In each rear corner of a stove's firebox, air must rise from the floor to a channel that feeds jets above the fire. Taking the corner between side wall and back as datum, the floor has a 27 x 27 mm notch there; its top is 289 mm below the channel's underside. The part must leave the air at least the notch's 729 mm2. Firebricks line both walls: their faces towards the fire stand 36 mm off the walls, and the nearest bricks end 40 mm from the corner. The part faces the fire, and its air must not leak out on the way. Two per stove make 4,000 a year, for left and right corners.

An angle is enough, because the firebox's walls close the other two sides. Both legs are 32 mm outside, so turning the angle a quarter turn fits it to the opposite corner, and one part serves both.

In 3 mm S235 the clear section is 29 x 29 mm, 841 mm2, larger than the 729 mm2 notch. The legs stand 2 mm outside the notch, on solid floor. At 32 mm the riser stays 4 mm behind the bricks' faces, so it takes no room from the logs, and 8 mm or more clear of the bricks' ends.

The piece is 289 mm long, the full height from floor to channel. It is laser-cut, bent once with a 3 mm inside radius, and welded along its edges.

The part in CadQuery (millimetres):

```python
"""Rear riser."""

import cadquery as cq

DUCT = 3
FLOOR_T = 6
FLOOR_Z = 100
BED_Z = FLOOR_Z + FLOOR_T
BRICK_T = 32
CHANNEL_Z = 395

INNER_R = DUCT  # inside bend radius, one thickness
OUTER_R = INNER_R + DUCT

riser = (
    cq.Workplane("XY")
    .moveTo(-BRICK_T, 0)
    .lineTo(-BRICK_T, -BRICK_T + OUTER_R)
    .tangentArcPoint((OUTER_R, -OUTER_R), relative=True)
    .lineTo(0, -BRICK_T)
    .lineTo(0, -BRICK_T + DUCT)
    .lineTo(-BRICK_T + DUCT + INNER_R, -BRICK_T + DUCT)
    .tangentArcPoint((-INNER_R, INNER_R), relative=True)
    .lineTo(-BRICK_T + DUCT, 0)
    .close()
    .extrude(CHANNEL_Z - BED_Z)
)

result = riser
```
